- Presses bare glass fibre, 0.125 mm thick, into a V-groove when a splicer's cover shuts. The fibre must still slide lengthwise, so the force should be 0.1 to 0.15 N.
- Datum: the fibre axis; z up (mm).
- Groove block: a flat at z = 0, 4 mm long along the fibre between raised ends. The fibre stands 0.06 proud of it. The block shifts up to 0.16 sideways and up or down during alignment.
- Guide: a 3.15 mm hole in a plate from z 5.5 to 8.5, fixed to the cover.
- Spring above: 3.4 outside, 3.0 inside, 6.5 free, 0.07 N/mm; upper end at z = 15, in a boss whose underside is at z 13.5.
- With the cover open, the foot must stay in its guide and hang down less than 1 mm.
- An arc burns 6 mm away; users clean with alcohol.
- 10,000 a year.

This is a stepped pin, moulded in PPSU, which stands alcohol and the arc's warmth and is softer than glass.

- **Tip:** flat and 3 mm across. It fits between the block's raised ends with 0.5 mm to spare at each, and the groove can shift under it without losing contact.
- **Shank:** the same 3 mm up to z = 9.3, for a free fit in the 3.15 mm guide.
- **Collar:** 4.6 mm across and 1 mm thick. Its top at z = 10.3 leaves 4.7 mm for the spring: (6.5 − 4.7) × 0.07 = 0.13 N. Its underside is drawn 0.8 mm above the guide plate, so with the cover open the tip hangs 0.8 mm below the fibre axis. That is 0.86 mm below its place on a centred fibre, which holds it 0.06 mm up.
- **Spigot:** 2.6 mm across and 1.5 mm high, to centre the spring.
- **Mould:** two plates, parted under the collar, which keeps the parting line off the tip and the sliding shank.

The part in CadQuery (millimetres):

```python
"""Presser foot."""

import cadquery as cq

CARRIER_Z = 5.5
CARRIER_T = 3
FOOT_LIFT = 0.8

FOOT_COLLAR = CARRIER_Z + CARRIER_T + FOOT_LIFT
FOOT_STEPS = [(3, 0, FOOT_COLLAR), (4.6, FOOT_COLLAR, FOOT_COLLAR + 1), (2.6, FOOT_COLLAR + 1, FOOT_COLLAR + 2.5)]  # diameter, from, to

foot = cq.Workplane("XY")
for d, low, high in FOOT_STEPS:
    foot = foot.union(cq.Workplane("XY", origin=(0, 0, low)).circle(d / 2).extrude(high - low))

result = foot
```
